A small cable winch hangs on the front of a robot's upright plate, and this part holds it off that plate. Heights are from the bench, sideways positions from the plate's middle.

Two M4 screws come through the plate from behind, at heights 108 and 134, both 27 mm to the side; they reach 7 mm out of its face. The winch's base sits level at a height of 153. Its two M4 screws come down 6 mm from the plate's face, at 24 and 37 mm to the side, and reach 6 mm below the base.

The winch's motor, Ø28, hangs down beside your part with its axis 27 mm from the plate's face and 25 mm to the side. A cable slot in the plate ends 10 mm to the side and must stay open. The winch weighs under 0.5 kg, and its cable's pull stays within it. Ten a year.

With the cable's pull closed inside the winch, only its weight and a tug on the leads remain. A plain block of 6061 aluminium does that, squared by milling.

The motor's surface is 27 - 14 = 13 mm from the plate, so the block is 12 mm thick and leaves 1 mm between them. That also puts the winch's screws in the middle of its top face, with 6 mm on either side of their axes, so 4 mm of metal beside their M4 threads.

It is 32 mm wide, from 11 to 43 mm to the side. The near edge leaves the cable slot open by 1 mm, and the far edge lies 6 mm beyond the outer screw's axis, which leaves 4 mm of metal there too. Its height runs from 96 to 153, so the axes of both plate screws lie at least 12 mm from its ends. That leaves 10 mm of metal below the lower screw, and just over 7 mm between the upper one and the nearer hole drilled from the top.

The threads from behind are 8.5 mm deep and those on top 8 mm, each a little more than its screw reaches.

CAD program (CadQuery, mm):

```python
"""Winch block."""

import math
import cadquery as cq

PITCH = {2: 0.4, 2.5: 0.45, 3: 0.5, 4: 0.7, 5: 0.8, 6: 1, 8: 1.25}
POINT = math.tan(math.radians(20))
UPRIGHT_FACE = -78
WINCH_BLOCK_Y, WINCH_BLOCK_Z, WINCH_BLOCK_T, WINCH_BLOCK_SCREWS = (11, 43), (96, 153), 12, (108, 134)
WINCH_SCREWS = (24, 37)
X = cq.Vector(1, 0, 0)
Z = cq.Vector(0, 0, 1)


def tapped(at, way, m, depth):
    """The cutter of a blind tapped hole: thread, tap drill and drill point."""
    r = m / 2 - PITCH[m] / 2
    drilled = depth + 2 * PITCH[m]
    cutter = (
        cq.Workplane("XZ")
        .polyline([(0, 0), (m / 2, 0), (m / 2, depth), (r, depth), (r, drilled), (0, drilled + r * POINT)])
        .close()
        .revolve(360, (0, 0), (0, 1))
    )
    return cutter.val().moved(cq.Plane(origin=at, normal=way).location)


block = cq.Workplane("XY").box(
    WINCH_BLOCK_T,
    WINCH_BLOCK_Y[1] - WINCH_BLOCK_Y[0],
    WINCH_BLOCK_Z[1] - WINCH_BLOCK_Z[0],
    centered=False,
).translate((UPRIGHT_FACE - WINCH_BLOCK_T, WINCH_BLOCK_Y[0], WINCH_BLOCK_Z[0]))

for z in WINCH_BLOCK_SCREWS:
    block = block.cut(tapped((UPRIGHT_FACE, sum(WINCH_BLOCK_Y) / 2, z), -X, 4, 8.5))
for y in WINCH_SCREWS:
    block = block.cut(tapped((UPRIGHT_FACE - WINCH_BLOCK_T / 2, y, WINCH_BLOCK_Z[1]), -Z, 4, 8))

result = block
```
